- The job: the wall of an upright electronics housing in an underwater vehicle, at 10.1 MPa outside and dry inside.
- Datum: the lower lid's seat, z 0. The upper lid's seat is at z 130.
- Each lid has a Ø195.9 spigot, 14 mm long, with an O-ring of 3 mm cord on a Ø191.2 groove floor. Six M5 screws pass each lid on a 104 mm radius, every 60° from 0°, and reach 8.4 mm into the tube.
- The housing hangs in a Ø221 hole in a plastic deck, whose top is at z 102. Four M6 threads in the deck lie on a 121 mm radius, at 45° to the lids' first screw.
- It must lift out upward.
- Inside is 500 V DC. Both lids are earthed, and their screws, on toothed washers, must bond the tube to them through its threads.
- Number needed: 30 a year.

Bore and wall follow from the lids and the sea. A 196 mm bore fits the spigots and squeezes the 3 mm cord by a fifth. The outside is 220 mm, which still passes the deck's hole.

That 12 mm wall sees 2 x 10.1 x 110² / (110² - 98²) = 98 MPa round the tube, and the lids press on its ends with about 49 MPa. Aluminium 6061-T6 yields at about 276 MPa. The wall also takes the M5 threads directly, with 3.5 mm of metal on either side of each, so the ends need no flanges.

A single flange, Ø260 and 15 mm thick, rests on the deck at z 102 and takes the four M6 screws from above. Nothing below it is wider than the hole, so the whole housing lifts out.

I turn it from thick tube, chamfer the bore's ends by 1 mm for the O-rings, and hard anodise it with the twelve M5 holes plugged. Their threads must stay bare, since the coating insulates and the lids' screws earth the tube through them.

CAD program (build123d, mm):

```python
"""Box tube. z = 0 is the lower lid's outer face, 16 mm below its seat, so the tube runs from z = 16 to 146."""

import math
from collections import namedtuple
from build123d import *

CLEAR = {2.5: 2.7, 3: 3.4, 4: 4.5, 5: 5.5, 6: 6.6, 8: 9, 10: 10.5}
PITCH = {2.5: 0.45, 3: 0.5, 4: 0.7, 5: 0.8, 6: 1, 8: 1.25, 10: 1.5, 12: 1.5}
LEAD_IN = 0.5
POINT = 0.3  # a 118 degree drill's point, per diameter
PLATE = 25
DECK_Z = 445
DECK_TOP = DECK_Z + PLATE
BOX_Z = 352
BOX_R = 110
BOX_BORE_R = 98
BOX_L = 130
BOX_FLANGE_R, BOX_FLANGE, BOX_MOUNT_R = 130, 15, 121
LID_T = 16
LID_SCREW_R = 104
LID_SCREWS = 6
DOWN = (Align.CENTER, Align.CENTER, Align.MAX)
CUT = Mode.SUBTRACT


def outline(corners, plane=Plane.XY):
    """A face through corners (u, v) or (u, v, r): r rounds the corner, and a negative r chamfers it."""
    points, runs = [Vector(*c[:2]) for c in corners], []
    for k, corner in enumerate(corners):
        at, r = points[k], corner[2] if len(corner) > 2 else 0
        back, on = (points[k - 1] - at).normalized(), (points[(k + 1) % len(points)] - at).normalized()
        half = math.radians(back.get_angle(on)) / 2
        reach = r / math.tan(half) if r > 0 else -r
        runs.append((at + back * reach, at + (back + on).normalized() * (r / math.sin(half) - r) if r > 0 else None, at + on * reach))
    edges = []
    for (start, middle, end), (after, _, _) in zip(runs, runs[1:] + runs[:1]):
        if middle is not None:
            edges.append(Edge.make_three_point_arc(start, middle, end))
        elif start != end:
            edges.append(Edge.make_line(start, end))
        if end != after:
            edges.append(Edge.make_line(end, after))
    face = Face(Wire(edges))
    return plane.location * (face if face.normal_at().Z > 0 else -face)


def polar(r, angle, centre=(0, 0)):
    return centre[0] + r * math.cos(math.radians(angle)), centre[1] + r * math.sin(math.radians(angle))


def facing(at, way):
    """A place whose z axis points along way."""
    return Plane(origin=at, z_dir=way).location


def level(z, points):
    return [(x, y, z) for x, y in points]


def circle_of(r, angles, centre=(0, 0)):
    return [polar(r, angle, centre) for angle in angles]


def turned(section):
    """Revolves a section of (radius, z) corners about z."""
    return revolve(outline(section, Plane.XZ), Axis.Z)


Bore = namedtuple("Bore", "at out d depth through tap ream sink counter", defaults=(True, False, False, 0, None))
PZ = (0, 0, 1)
NZ = (0, 0, -1)
CORNERS = (45, 135, 225, 315)


def plain(d, mouths, depth, out=PZ, **finish):
    return [Bore(at, out, d, depth, **finish) for at in mouths]


def clearance(size, mouths, depth, out=PZ, **finish):
    return plain(CLEAR[size], mouths, depth, out, **finish)


def tapped(size, mouths, depth, out=PZ, through=False):
    return plain(size, mouths, depth, out, tap=True, through=through)


def tap_drill(bore):
    """Diameter and depth of the drilling under a tap."""
    return (6.8 if bore.d == 8 else bore.d - PITCH[bore.d]), bore.depth + 2 * PITCH[bore.d]


def drill(bores):
    """Cuts the holes, those of one kind as a pattern."""
    for kind in dict.fromkeys(bore[2:] for bore in bores):
        bore = Bore(None, None, *kind)
        with Locations(*[facing(b.at, b.out) for b in bores if b[2:] == kind]):
            Cylinder(bore.d / 2, bore.depth, align=DOWN, mode=CUT)
            if bore.tap and not bore.through:
                d, depth = tap_drill(bore)
                Cylinder(d / 2, depth, align=DOWN, mode=CUT)
            elif not bore.through:
                with Locations((0, 0, -bore.depth)):
                    Cone(0, bore.d / 2, POINT * bore.d, align=DOWN, mode=CUT)
            if bore.sink:
                Cone(0, bore.sink / 2, bore.sink / 2, align=DOWN, mode=CUT)
            if bore.counter:
                Cylinder(bore.counter[0] / 2, bore.counter[1], align=DOWN, mode=CUT)


LID_SCREW_AT = circle_of(LID_SCREW_R, range(0, 360, 360 // LID_SCREWS))
BOX_FLANGE_Z = DECK_TOP - BOX_Z
BOX_HOLES = [
    *tapped(5, level(LID_T + BOX_L, LID_SCREW_AT), 11),
    *tapped(5, level(LID_T, LID_SCREW_AT), 11, NZ),
    *clearance(6, level(BOX_FLANGE_Z + BOX_FLANGE, circle_of(BOX_MOUNT_R, CORNERS)), BOX_FLANGE),
]

top, flange_top = LID_T + BOX_L, BOX_FLANGE_Z + BOX_FLANGE
with BuildPart() as tube:
    turned([(BOX_BORE_R, LID_T, -1), (BOX_R, LID_T, -LEAD_IN), (BOX_R, BOX_FLANGE_Z), (BOX_FLANGE_R, BOX_FLANGE_Z, -LEAD_IN), (BOX_FLANGE_R, flange_top, -LEAD_IN), (BOX_R, flange_top, 1), (BOX_R, top, -LEAD_IN), (BOX_BORE_R, top, -1)])
    drill(BOX_HOLES)

result = tube.part
```
